A gas valve shuts when a button presses two thin metal foils onto this ring. Heights are from the floor of its pocket.

- Pocket: 6.6 mm bore in stainless steel, with a 4 mm gas hole in the floor.
- A thin metal lip continues the bore to 2.0 mm. After fitting, its top 0.5 mm is bent inward by 0.3 mm all round and must hold the ring down.
- The foils' rims are clamped at 2.3 mm. The foils must meet the ring first, at 2.4 mm.
- The button is 6.9 mm across with a crown of 40 mm radius.
- Closing force: up to 228 N, falling to 107 N with 8.6 bar of gas.
- No gas may pass over the ring or behind it.
- Dry nitrogen or argon, -10 to 80 °C, no lubricant.
- Quantity: 3,000 a year.

With only 107 N left at full gas pressure, the sealing face must be soft and narrow. I turn the ring from polyimide rod and polish a land from 5.2 to 5.5 mm in diameter. Its 2.5 mm² then carries 42 MPa with gas, and at most 90 MPa without.

Behind the ring there are two barriers. The outside is 6.66 mm, 0.06 mm tight in the pocket, with a tapered lead-in 0.3 mm high so that it starts straight. Under the foot a bead 0.04 mm high surrounds the gas hole and flattens on the floor.

The shoulder slopes inward between 1.5 and 2.0 mm, matching the bent lip, which holds the bead down. From there the outside narrows to the land. Inside, the 4 mm bore flares to 5.2 mm at the top, which leads the gas outward.

The model, in build123d:

```python
"""Seat, drawn from the pocket's floor. Names that end in _Z or _AT are heights from the valve body's underside, 9.1 below that floor."""

from build123d import *

EDGE = 0.2
THROAT_D = 4
LEDGE_Z = 11.4
CHAMBER_L = 1.5
CHAMBER_Z = LEDGE_Z - CHAMBER_L
SEAT_BORE, SEAT_GRIP, SEAT_H, SEAT_LEAD, BEAD_D, BEAD_H = 6.6, 0.06, 2.4, 0.3, 4.6, 0.04
LAND_ID, LAND_OD, LAND_RISE = 5.2, 5.5, 0.1  # the land stands above the ledge on which the foils' rims are clamped
LIP_H = 1.2
CRIMP = 0.6
CRIMP_H = 0.5
SEAT_D, SEAT_AT, LIP_Z = SEAT_BORE + SEAT_GRIP, LEDGE_Z + LAND_RISE - SEAT_H, CHAMBER_Z + LIP_H
CRIMP_Z = LIP_Z - CRIMP_H


def band(d, low, high, first=EDGE, last=EDGE):
    """One diameter with a chamfer at each end, as (diameter, z); negative chamfers open a bore."""
    return [(d - 2 * first, low)] * bool(first) + [(d, low + abs(first)), (d, high - abs(last))] + [(d - 2 * last, high)] * bool(last)


SEAT_FOOT = [(BEAD_D, -BEAD_H), (BEAD_D + 2 * EDGE, 0), (SEAT_D - SEAT_LEAD, 0), (SEAT_D, SEAT_LEAD)]
SEAT_SHOULDER = [(SEAT_D, CRIMP_Z - SEAT_AT), (SEAT_D - CRIMP, LIP_Z - SEAT_AT), (LAND_OD, SEAT_H)]
SEAT_INSIDE = band(THROAT_D, -BEAD_H, SEAT_H, 0, (THROAT_D - LAND_ID) / 2)


def turned(outside, inside=None, mode=Mode.ADD):
    """Revolves the half section between two outlines; without an inner one it is solid."""
    inside = inside or [(0, outside[0][1]), (0, outside[-1][1])]
    with BuildSketch(Plane.XZ) as section:
        Polygon(*[(d / 2, z) for d, z in outside + inside[::-1]], align=None)
    revolve(section.sketch, Axis.Z, mode=mode)


with BuildPart() as seat:
    turned(SEAT_FOOT + SEAT_SHOULDER, SEAT_INSIDE)

result = seat.part
```
